- Cover over six teaching keys on the torch holder of a welding robot; it also carries the keys' socket.
- Datum: the cover's centre, on the holder's flat face; x along the holder.
- The face is 60 mm wide and free for 49 mm to either side in x. A well 64 x 26 mm, centred at x = 0, and a ledge 44.4 x 32.4 mm, centred at x = 9, are sunk into it. Elsewhere the aluminium may be tapped.
- Keys: six rubber plungers on one mat of 44 x 32 mm that lies in the ledge, 8.94 mm wide at the foot, where they leave the mat, and 8.8 at the top, at x = -4, 9 and 22, y = ±7. Their tops lie 1.6 mm above the face.
- The mat must be pressed down flat, and a palm laid on the keys must not work them.
- Socket: 8-pole, M8 x 0.75 tail 3 mm long, 11 mm hexagon, at x = -24.
- Spatter and dust; 300 a year.

A palm must not start the arc, so the cover has to stand higher than the keys. Sheet of 2 mm puts its face 0.4 mm above them, and a fingertip still reaches in. It also holds 2.7 turns of the socket's fine thread, so no nut is needed behind it; that is enough for a plug but no handle to pull on.

The key holes are 9.6 mm. That leaves 0.33 mm round a plunger's foot, and little room for spatter. But the mat can lie 0.2 mm off each way in its ledge, and the panel 0.2 mm off on its screws: together that is more than the gap, and a key could rub and stick. So the panel is centred on the keys before its screws are tightened, and then each key is tried.

The panel measures 78 x 50 mm and covers both the well and the ledge. Four 3.4 mm holes at 70 x 42 mm lie outside both, over solid metal, and their screws press the mat down at its edges.

At this size a laser cuts the outline and all plain holes from 5052 sheet in one go, without a tool. Then the socket's hole is tapped, the edges are tumbled, and the panel is anodised black.

The model, in CadQuery:

```python
"""Key panel. z = 0 is the holder's face. The panel's centre, the brief's datum, lies at x = 51 here."""

import cadquery as cq

CLEAR = {2.5: 2.9, 3: 3.4, 4: 4.5, 5: 5.5, 6: 6.6, 8: 9}
PANEL = (78, 50, 2)
PANEL_X = 51
PANEL_SCREWS = (70, 42)
KEY_PITCH = (13, 14)
KEY_D = 9
KEYS_X = PANEL_X + 9
KEY_SOCKET_X = PANEL_X - 24
KEY_SOCKET_D = 8


def make_key_panel():
    return (
        cq.Workplane("XY", origin=(PANEL_X, 0, 0))
        .box(*PANEL, centered=(True, True, False))
        .edges("|Z")
        .fillet(4)
        .faces(">Z")
        .workplane(origin=(PANEL_X, 0, 0))
        .rarray(*PANEL_SCREWS, 2, 2)
        .hole(CLEAR[3])
        .faces(">Z")
        .workplane(origin=(KEYS_X, 0, 0))
        .rarray(*KEY_PITCH, 3, 2)
        .hole(KEY_D + 0.6)
        .faces(">Z")
        .workplane(origin=(KEY_SOCKET_X, 0, 0))
        .hole(KEY_SOCKET_D)
    )


result = make_key_panel()
```
